The coil of a 24 V holding brake needs a carrier that insulates it from the steel round it. Coil and carrier are potted in a ring groove in the magnet body: 32 mm inside diameter, 50 mm outside, 15 mm deep, open at the pole face. Over its deepest 5 mm, a notch 7 mm wide opens the outer wall for the coil's leads. Nothing may stand out of the groove, because an armature closes onto that face.

The coil has 1250 turns of 0.236 mm enamelled wire and should take no more than 48.6 mm in diameter. It gives off 9 W, and the steel may reach 120 °C. The carrier must stand the wire's tension during winding, and an operator should be able to drop it in either way up. Plan for 20,000 a year.

The wire has 55 mm² of copper, and round wire fills some 60 % of its room, so I need about 91 mm². That leaves little for plastic. Walls are 0.9 mm in glass-filled, flame-retardant PBT, which is stiff enough for winding and suits the heat.

The spool is 14.5 mm long, 32.2 mm in the bore and 49.8 mm over the cheeks, which leaves 0.1 mm to the groove on each side. Cheeks taper from 1.0 mm at the barrel to 0.8 mm at the rim, so the two slides that form the winding space pull free. Where cheek and barrel meet, radii of 0.5 mm inside and 1.4 mm outside keep the wall even for the melt.

The gate leaves a vestige, and 0.1 mm is no room for one. A flat 0.6 mm deep on the rim gives it 0.7 mm. Both cheeks have the flat, so the spool fits either way up. They need no slot for the leads: the wire's two ends, under 0.3 mm thick with their enamel, lie on the coil as it goes in, where the groove leaves 0.7 mm. They are then drawn out through the notch and joined to the leads.

The model, in build123d:

```python
"""Brake bobbin."""

from math import radians, tan
from build123d import *

CORE_DRAFT = 3
GATE_FLAT = 0.6  # on the rims of both cheeks: room for the gate's vestige
COIL_ROOM_IN = 32
COIL_ROOM_OUT = 50
SPOOL_WALL, SPOOL_PLAY, SPOOL_L, SPOOL_R = 0.9, 0.1, 14.5, 0.5


def outline(corners, plane=Plane.XY):
    """A sketch through corners (x, y) or (x, y, radius)."""
    twice_area = sum(a[0] * b[1] - a[1] * b[0] for a, b in zip(corners, [*corners[1:], corners[0]]))
    with BuildSketch(plane) as sketch:
        Polygon(*[corner[:2] for corner in corners[::1 if twice_area > 0 else -1]], align=None)
        for radius in sorted({corner[2] for corner in corners if len(corner) > 2}):
            places = [Vector(corner[:2]) for corner in corners if corner[2:] == (radius,)]
            fillet([v for v in sketch.vertices() if any((Vector(v) - p).length < 1e-4 for p in places)], radius)
    return sketch.sketch


def half_section(corners):
    """A sketch through corners (radius, z), to revolve about Z."""
    return outline(corners, Plane.XZ)


def lean(height, angle=CORE_DRAFT):
    return height * tan(radians(angle))


bore, rim, middle = COIL_ROOM_IN / 2 + SPOOL_PLAY, COIL_ROOM_OUT / 2 - SPOOL_PLAY, SPOOL_L / 2
mouth, barrel = bore + lean(middle, 0.6), bore + SPOOL_WALL
cheek = [(mouth, 0, SPOOL_R + SPOOL_WALL), (rim, 0), (rim, SPOOL_WALL - 0.1), (barrel, SPOOL_WALL + 0.1, SPOOL_R)]
with BuildPart() as bobbin:
    revolve(half_section([(bore, middle), *cheek, *[(r, SPOOL_L - z, *radius) for r, z, *radius in cheek[::-1]]]), Axis.Z)
    # Both cheeks have the gate's flat, so it fits either way up
    split(bisect_by=Plane.YZ.offset(rim - GATE_FLAT), keep=Keep.BOTTOM)

result = bobbin.part
```
